- Central section of a small robot servo: carries motor, gear pins and output bearing. 60,000 a year.
- Datum: output axis, x toward the motor, z toward the output.
- Covers meet it at z = 4.85 and -6.85; their outline is 45 x 24 mm from x = -9.7. Four 1.6 mm screws pass at x = 1.8 and 21.8, y = ±9.9; 2 mm bolts at x = -6.7 and 32.3, y = ±9.
- Motor below, at x = 25.5: 16 mm body, face at z = -1.2, 5 mm nose, 1.4 mm holes at y = ±5.
- Gear pins, diameter at (x, y), foot: 0.8 at (18.9, 2.0), -1.15; 1 at (14.3, -4.1), -2; 2 at (9.4, 3.0), -1. Gear undersides: 0, 1.05, 2.45.
- Output bush: 6 mm outside, z = -1.1 to 1.6, collar above.
- Potentiometer below the output, 11 mm wide; circuit board at z = -6.85.
- The 2 mm pin pushes sideways with up to 100 N at stall. Greased, dry interior.

The feet of all gear axes should sit in one piece, so a single 1 mm deck carries motor, pins and bush. I mould it in PA6-GF30, which is stiff enough for walls near 1.1 mm beside the widest bay. The mould parts at the deck's upper face, and the walls draft away from it both ways.

The 5 mm hole is a push fit on the motor's nose and fixes the first gear centre. Two pegs enter the motor's holes and take its torque.

Posts stop 0.1 mm below each gear. The 2 mm pin is held over 3.4 mm, so 100 N gives 100 / (2 x 3.4) = 15 MPa. The smallest pin stands over the motor, whose face closes its hole.

The bush has only 0.04 mm interference, because its boss wall is about 1.5 mm. Two ribs stop the potentiometer turning, and two others bear on the board. Two diagonal 1.6 mm pegs on each seam locate the covers.

The model, in CadQuery:

```python
"""Servo middle case.

A lug is a cover's corner tab, with a hole for a 2 mm bolt. A joiner is a block that holds a bracket to the servo; it sits in the
pocket between a lug and this case. Only the covers are notched for these pockets; this case keeps its full outline.
"""

import math
import cadquery as cq

DRAFT, LEAD_IN = 1, 0.3  # degrees on moulded walls over 3 mm deep; the chamfer that guides a part home
NEAR, FAR, SERVO_W, CORNER_R = -9.7, 35.3, 24, 2.5
CASE_TOP, CASE_BACK, CASE_WALL = 13.5, -15.5, 1.2
CASE_MID, CASE_X = (CASE_TOP + CASE_BACK) / 2, (NEAR + FAR) / 2
LUG_X = (NEAR + 3, FAR - 3)
LUG_Y = 9
LUGS = [(x, s * LUG_Y) for x in LUG_X for s in (1, -1)]
JOINER_H = 6
POCKET_H = JOINER_H + 0.15
LUG_UNDER = LUG_Y + JOINER_H / 2  # from the case's middle to the inner face of a lug
TOP_SEAM, BACK_SEAM = CASE_MID + LUG_UNDER - POCKET_H, CASE_MID - LUG_UNDER + POCKET_H
ROOM_R, BAY_X, BAY_L = 8.2, 11.8, 16  # the room inside the case
BAY_W, BAY_R = SERVO_W - 2 * CASE_WALL, 1
DECK_TOP, DECK_UNDER = -0.2, -1.2
CASE_SCREWS = [(x, s * 9.9) for x in (1.8, 21.8) for s in (1, -1)]
CASE_PEGS, PEG_D, PEG_H = [(-1.6, 10), (25.2, -10)], 1.6, 1.2
MOTOR_X = 25.5
MOTOR_D = 16
MOTOR_NOSE_D = 5
MOTOR_PEGS, MOTOR_HOLE_D = [(MOTOR_X, s * 5) for s in (1, -1)], 1.4  # they take the motor's torque by its mounting holes
POT_W = 11
POT_L = 12
STEM_D = 4.2
PINS = [(0.8, 8, -1.15), (1, 12, -2), (2, 14, -1)]  # gear pins: diameter, length, foot
STAGES = [(0.3, 8, 38, 0, 0.8), (0.3, 10, 41, 1.05, 2.2), (0.4, 8, 35, 2.45, 5.6), (0.6, 8, 25, 5.85, 11.75)]
END_PLAY = 0.1
STEM_BUSH = (STEM_D, 6, 7.5, 0.6, 3.3)
STEM_BUSH_GRIP = 0.04  # its boss is thin and has a knit line; the output gear's shoulder keeps the bush in
STEM_BUSH_TOP = STAGES[1][4]
CENTRES = [m * (pinion + wheel) / 2 for m, pinion, wheel, _, _ in STAGES]
SECOND_Y, THIRD_Y = -4.1, 3  # the second and third gear pins stand either side of the middle


def level(z):
    return cq.Workplane("XY", origin=(0, 0, z))


def post(points, d, z0, z1, taper=0):
    """Round bosses, or the tools for round holes, from z0 to z1 and d across at z0."""
    return level(z0).pushPoints(points).circle(d / 2).extrude(z1 - z0, taper=taper)


def lead_in(points, d, z, into):
    """The tool that chamfers the mouths of holes that go up (1) or down (-1) from that level."""
    return post(points, d + 2 * LEAD_IN, z, z + into * (LEAD_IN + 0.05), 45)


def gear_axes():
    """Motor, three gear pins and output, each at its centre distance from the next."""
    third = (math.sqrt(CENTRES[3] ** 2 - THIRD_Y ** 2), THIRD_Y)
    second = (third[0] + math.sqrt(CENTRES[2] ** 2 - (THIRD_Y - SECOND_Y) ** 2), SECOND_Y)
    motor = (MOTOR_X, 0)
    span = math.dist(motor, second)
    swing = math.acos((CENTRES[1] ** 2 + span ** 2 - CENTRES[0] ** 2) / (2 * CENTRES[1] * span))
    heading = math.atan2(motor[1] - second[1], motor[0] - second[0]) + swing
    first = (second[0] + CENTRES[1] * math.cos(heading), second[1] + CENTRES[1] * math.sin(heading))
    return [motor, first, second, third, (0, 0)]


GEAR_AXES = gear_axes()


def rounded_rect(x, length, width, r):
    return cq.Sketch().push([(x, 0)]).rect(length, width).reset().vertices().fillet(r)


def case_room(z):
    """The plan of the room: a slot along the servo, and a wider bay across it."""
    x0, x1, y = BAY_X - BAY_L / 2, BAY_X + BAY_L / 2, BAY_W / 2
    return (
        level(z)
        .moveTo(x1, -ROOM_R)
        .lineTo(MOTOR_X, -ROOM_R)
        .threePointArc((MOTOR_X + ROOM_R, 0), (MOTOR_X, ROOM_R))
        .lineTo(x1, ROOM_R)
        .lineTo(x1, y - BAY_R)
        .tangentArcPoint((-BAY_R, BAY_R))
        .lineTo(x0 + BAY_R, y)
        .tangentArcPoint((-BAY_R, -BAY_R))
        .lineTo(x0, ROOM_R)
        .lineTo(0, ROOM_R)
        .threePointArc((-ROOM_R, 0), (0, -ROOM_R))
        .lineTo(x0, -ROOM_R)
        .lineTo(x0, BAY_R - y)
        .tangentArcPoint((BAY_R, -BAY_R))
        .lineTo(x1 - BAY_R, -y)
        .tangentArcPoint((BAY_R, BAY_R))
        .close()
    )


seat, boss = STEM_BUSH[1] - STEM_BUSH_GRIP, STEM_BUSH_TOP - STEM_BUSH[3]

# The servo's outline, drafted both ways from the deck
outline = rounded_rect(CASE_X, FAR - NEAR, SERVO_W, CORNER_R)
case = level(DECK_TOP).placeSketch(outline).extrude(TOP_SEAM - DECK_TOP, taper=DRAFT)
case = case.union(level(DECK_TOP).placeSketch(outline).extrude(BACK_SEAM - DECK_TOP, taper=DRAFT))

# The room above the deck, then the room under it
top_slot = (
    level(TOP_SEAM)
    .center(MOTOR_X / 2, 0)
    .slot2D(MOTOR_X + 2 * ROOM_R, 2 * ROOM_R)
    .extrude(DECK_TOP - TOP_SEAM, taper=DRAFT)
)
top_bay = (
    level(TOP_SEAM)
    .placeSketch(rounded_rect(BAY_X, BAY_L, BAY_W, BAY_R))
    .extrude(DECK_TOP - TOP_SEAM, taper=DRAFT)
)
case = case.cut(top_slot).cut(top_bay)
case = case.cut(case_room(BACK_SEAM).extrude(DECK_UNDER - BACK_SEAM, taper=DRAFT))

# two ribs keep the potentiometer from turning
rib_l = POT_L - POT_W / 2
case = case.union(
    level(DECK_UNDER).center(rib_l / 2, 0).rarray(1, POT_W + 1.2, 1, 2).rect(rib_l, 1).extrude(-1.5)
)
case = case.union(post(MOTOR_PEGS, MOTOR_HOLE_D - 0.15, DECK_UNDER, DECK_UNDER - 1))

# ribs that bear on the board
case = case.union(
    level(DECK_UNDER)
    .pushPoints([(10, SERVO_W / 2 - 1.9), (10, 1.9 - SERVO_W / 2)])
    .rect(1.3, 2)
    .extrude(BACK_SEAM - DECK_UNDER, taper=DRAFT)
)

for axis, stage, (d, _, foot) in zip(GEAR_AXES[1:4], STAGES, PINS):  # a post under each gear takes the foot of its pin
    over_motor = math.dist(axis, GEAR_AXES[0]) < MOTOR_D / 2  # that pin stands on the motor's face
    case = case.union(post([axis], 1.4 * d + 1.3, DECK_TOP, stage[3] - END_PLAY, DRAFT))
    if not over_motor:
        case = case.union(post([axis], d + 1.8, DECK_UNDER, foot - 0.9))
    case = case.cut(post([axis], d, DECK_UNDER if over_motor else foot - 0.05, stage[3]))

# a push fit on the motor's nose keeps the first stage at its centre distance
case = case.cut(post([(MOTOR_X, 0)], MOTOR_NOSE_D, DECK_UNDER, DECK_TOP))
case = case.cut(post([(MOTOR_X, 0)], MOTOR_NOSE_D + 0.3, DECK_UNDER, DECK_UNDER + 0.2, 45))

case = case.union(post([(0, 0)], STEM_BUSH[1] + 3, DECK_TOP, boss, DRAFT))
case = case.cut(post([(0, 0)], seat, DECK_UNDER, boss))
case = case.cut(lead_in([(0, 0)], seat, boss, -1))

for seam in (TOP_SEAM, BACK_SEAM):
    case = case.cut(post(LUGS, 3, seam, DECK_TOP, DRAFT))
    case = case.cut(post(CASE_SCREWS, 2, seam, DECK_TOP, 0.6))
case = case.union(post(CASE_PEGS, PEG_D, TOP_SEAM, TOP_SEAM + PEG_H))
case = case.union(post(CASE_PEGS, PEG_D, BACK_SEAM, BACK_SEAM - PEG_H))

result = case
```
